- Ties an inner and an outer long rail together near the middle of a walking carrier's frame, and keeps them parallel.
- The long rails are 30 x 30 mm slotted profile. Their facing sides are 220 mm apart, and their tops and undersides are level.
- Flat joining plates lie across the joints: on top at both ends, and underneath at the outer end only. Their M5 screws stand on this part's centre line, 15 and 43 mm from the long rail's face.
- A drive housing begins 19 mm to one side of the centre line, at the height of this part's underside. Its end slopes: higher up it stands farther off, and 20 mm lower it reaches under the centre line.
- Load: 450 N along its length, from a foot pushed sideways. The drive modules carry the upright leg loads across the same gap.
- Dry outdoor use, with dust.
- 120 a year.

The joining plates need flush faces at top and bottom, and an M5 thread wherever their screws fall. The same 30 x 30 mm slotted profile as the long rails gives both: sprung nuts slide along its slots, so the piece needs no drilled or tapped hole. A plain square tube would need threaded inserts at each screw.

It is sawn from 6063-T6 bar, square at both ends, and anodised. The length is 219.5 mm. The 0.5 mm of play keeps it from holding the long rails apart; the plates bridge the gap.

At 0.85 kg a metre the section has about 315 mm² of metal, so 450 N along it gives 1.4 MPa. At the inner end the load enters through the top plate alone, 15 mm off centre. With a section modulus of about 1750 mm³ that adds 3.9 MPa of bending, and makes 5.3 MPa in all, little for 6063-T6. Stress does not decide this part. The shared profile does, and its half width of 15 mm also clears the drive housing by 4 mm.

The part in build123d (millimetres):

```python
"""Cross rail."""

from math import atan2, cos, degrees, hypot, radians, sin
from build123d import *

DOWN = (Align.CENTER, Align.CENTER, Align.MAX)
FRAME_W = 820
RAIL, RAIL_R, RAIL_CORE, RAIL_BORE = 30, 2, 12, 6.8  # profile 30 x 30, slot 8, 0.85 kg a metre
SLOT, SLOT_LIP, SLOT_ROOM, SLOT_WALL = 8.2, 2.2, 16.5, 5.4
RAIL_VOID, RAIL_VOID_R, RAIL_VOID_AT = 4.4, 1, 11.6
OUTER_Y = (FRAME_W - RAIL) / 2
INNER_Y = 145
SAW_PLAY = 0.5
CROSS_RAIL_L = OUTER_Y - INNER_Y - RAIL - SAW_PLAY
CLEAR = {3: 3.4, 4: 4.5, 5: 5.5, 8: 8.5}
POST_HEAD_ROOM = 14


def polar(r, angle, about=(0, 0)):
    return about[0] + r * cos(radians(angle)), about[1] + r * sin(radians(angle))


def heading(a, b):
    return degrees(atan2(b[1] - a[1], b[0] - a[0]))


def rail_outline():
    """The rail's section: (x, y) of one slotted side, turned four times."""
    half, floor = RAIL / 2, RAIL_CORE / 2
    flank = [(half, SLOT / 2), (half - SLOT_LIP, SLOT / 2), (half - SLOT_LIP, SLOT_ROOM / 2), (half - SLOT_WALL, SLOT_ROOM / 2), (floor, SLOT_ROOM / 2 - (half - SLOT_WALL - floor))]
    side = [(x, -y) for x, y in flank] + flank[::-1]
    return [polar(hypot(x, y), heading((0, 0), (x, y)) + 90 * k) for k in range(4) for x, y in [*side, (half, half)]]


def rail_section():
    with BuildSketch() as sketch:
        Polygon(*rail_outline(), align=None)
        fillet([v for v in sketch.vertices() if min(abs(v.X), abs(v.Y)) > RAIL / 2 - 0.01], RAIL_R)
        Circle(RAIL_BORE / 2, mode=Mode.SUBTRACT)
        with GridLocations(2 * RAIL_VOID_AT, 2 * RAIL_VOID_AT, 2, 2):
            RectangleRounded(RAIL_VOID, RAIL_VOID, RAIL_VOID_R, mode=Mode.SUBTRACT)
    return sketch.sketch


length = CROSS_RAIL_L
across = ()
upright = ()

with BuildPart() as part:
    extrude(Plane.YZ * rail_section(), length / 2, both=True)
    for x in across:  # level holes across the rail: none in this part
        with Locations((x, 0, 0)):
            Cylinder(CLEAR[4] / 2, RAIL, rotation=(90, 0, 0), mode=Mode.SUBTRACT)
    for x in upright:  # upright holes, with room for a screw's head: none in this part
        with Locations((x, 0, 0)):
            Cylinder(CLEAR[8] / 2, RAIL, mode=Mode.SUBTRACT)
        with Locations((x, 0, -RAIL_CORE / 2)):
            Cylinder(POST_HEAD_ROOM / 2, RAIL, align=DOWN, mode=Mode.SUBTRACT)

result = part.part
```
